- Three of these, stacked, join an engine's flywheel to a single-bearing generator. They carry the front of its rotor and let the two shafts be slightly out of line.
- Flywheel to SAE J620 No. 11.5: a recess for a 352.3 mm disc, with eight bolts in 11 mm holes on a 333.4 mm circle.
- The flywheel's face is 39.6 mm ahead of the engine's housing face. A steel spacer, 176 mm in diameter, backs the stack at 36.0 mm ahead.
- At the centre the disc sits on a 69.9 mm shaft end. Eight M16 bolts on a 130 mm circle clamp it to the hub, turned 6° from the flywheel's bolts.
- The stack carries 530 N m at 1,500 rpm and bends once a turn for the life of the machine.
- Outdoor use, in damp air.
- 1,200 machines a year take 3,600.

The stack must be stiff in twist and soft in bending. Its 3.6 mm of room divides into three loose discs of 1.2 mm. Together they have a ninth of the bending stiffness of one thick disc (3 × 1.2³ against 3.6³).

In twist they are hardly loaded. At the spacer's rim, 530,000 / (2π × 88² × 3.6) gives 3 MPa. Bending at every turn is what wears them, so I use spring steel.

The disc also centres the rotor: its 352.3 mm rim sits in the flywheel and its 70 mm bore on the shaft. If rim and bore were cut in separate steps, their error would make the rotor run out. A compound die blanks rim, bore and both bolt circles in one stroke.

The hub's bolt holes are 16.5 mm, close round M16. Zinc keeps off rust, which would start cracks. The discs are baked after plating, because hydrogen from the bath makes spring steel brittle.

The model, in build123d:

```python
"""Coupling disc."""

from build123d import *

CLEAR = {3: 3.4, 4: 4.5, 5: 5.5, 6: 6.6, 8: 9, 10: 11, 12: 13.5, 16: 16.5}
SAE_HOLE_D = 11
DISC_D = 352.3
DISC_PCD = 333.4
DISC_HOLES = 8
DISC_T = 1.2
HUB_PCD = 130
HUB_BOLT_COUNT = 8
HUB_BOLT_ANGLE = 6
HUB_SEAT_D = 70
d = DISC_D
t = DISC_T
rim_holes = DISC_HOLES

with BuildPart() as part:
    with BuildSketch():
        Circle(d / 2)
        Circle(HUB_SEAT_D / 2, mode=Mode.SUBTRACT)
        with PolarLocations(HUB_PCD / 2, HUB_BOLT_COUNT, HUB_BOLT_ANGLE):
            Circle(CLEAR[16] / 2, mode=Mode.SUBTRACT)
        if rim_holes:
            with PolarLocations(DISC_PCD / 2, rim_holes):
                Circle(SAE_HOLE_D / 2, mode=Mode.SUBTRACT)
    extrude(amount=t)

result = part.part
```
